Each press of a repeater pipette must drive a rack down by whole teeth, and the return must click back over them. That is this pawl's job, under loads up to 25 N. Sizes are in mm from its pivot, a 2 mm pin.

- Carrier: cheeks 8.8 apart, back wall 3.8 behind the pin. On this wall a peg, 2.2 across and 1.5 long, stands inside the spring.
- Rack: 4 wide, crests 4.1 ahead, pitch 1, teeth 0.6 deep with flat flanks up. The pawl drives it 13 below the pin.
- Lifting tongues: one each side, from 2.2 off centre outward. At rest they hold the pawl's tip 3.1 ahead. Their ends slope 60° to the stroke.
- Fixed teeth: 2.2 to 4.2 off centre each side, crests 5.1 ahead, shaped like the rack's. Where the rack has run out, the pawl must swing into them and block.
- Spring: 3 across, pushing forward 6 below the pin, 4.4 long with the pawl in the rack.

It runs greased at 4 to 40 °C. We need 5,000 a year.

The sharp nose sets the material. It reaches 0.55 mm into a tooth and is only 0.42 mm thick at the crest, so 25 N bends it with 25 x 0.275 x 6 / (3.9 x 0.42²) = 60 MPa. That is about the limit of acetal but easy for stainless 420, which is hardened so that the edge lasts. Metal injection moulding gives the whole outline in one go.

The tip lies 4.65 mm ahead of the pin. The rack's push therefore turns the pawl further into the tooth, and the spring only has to start the engagement.

At 8.4 mm the pawl is wider than the rack. It covers the rack's 4 mm and about 2 mm of tongue and fixed teeth on each side, with 0.2 mm left to each cheek.

The nose's upper face slopes 60° to the stroke, like the tongues' ends, so they lift it out smoothly as it rises. A recess in the back, 3.4 mm high, keeps the spring from slipping up or down. It is open at both sides, so the carrier's peg holds the spring sideways. The 2.1 mm hole turns freely on the pin.

The part in build123d (millimetres):

```python
"""Pawl. About its pin, as it lies in a tooth. The pin is behind the teeth, so load pulls the pawl in"""

from math import radians, tan
from build123d import *

DRAFT = 0.6
TOOTH_DEPTH = 0.6
RACK_CREST = -4.1
RAMP = 60
PAWL_X, PAWL_L, PAWL_HALF, PAWL_HUB, PAWL_NOSE, PAWL_SPRING_Z, PAWL_SEAT = 0, 13, 4.2, 2.6, 2.8, 6, 0.6
PIN_FREE = 2.1
PAWL_TIP = RACK_CREST - TOOTH_DEPTH + 0.05 - PAWL_X


def drafted(sketch, amount, angle=DRAFT):
    """The sketch extruded with draft: it narrows on its way, or widens if the angle is negative."""
    solids = []
    for face in sketch.faces():
        way = face.normal_at() * (1 if amount > 0 else -1)
        prism = Solid.extrude(face, way * abs(amount))
        walls = [f for f in prism.faces() if abs(f.normal_at().dot(way)) < 0.5]
        solids.append(prism.draft(walls, Plane(face.center(), z_dir=way), angle))
    return solids


seat = (-PAWL_SPRING_Z - 1.7, -PAWL_SPRING_Z + 1.7)
with BuildSketch(Plane.XZ) as outline:
    Polygon((PAWL_TIP, -PAWL_L), (-0.4, -PAWL_L), (0.2, seat[0]), (-PAWL_SEAT, seat[0]), (-PAWL_SEAT, seat[1]), (0.6, seat[1]), (1.6, 0),
            (-PAWL_HUB + 0.3, 0), (PAWL_TIP + PAWL_NOSE, 0.1 + PAWL_NOSE / tan(radians(RAMP)) - PAWL_L), (PAWL_TIP, 0.1 - PAWL_L), align=None)
    Circle(PAWL_HUB)
with BuildPart() as pawl:
    add(drafted(outline.sketch, PAWL_HALF, 0.5) + drafted(outline.sketch, -PAWL_HALF, 0.5))
    with Locations(Plane.XZ):
        Hole(PIN_FREE / 2)

result = pawl.part
```
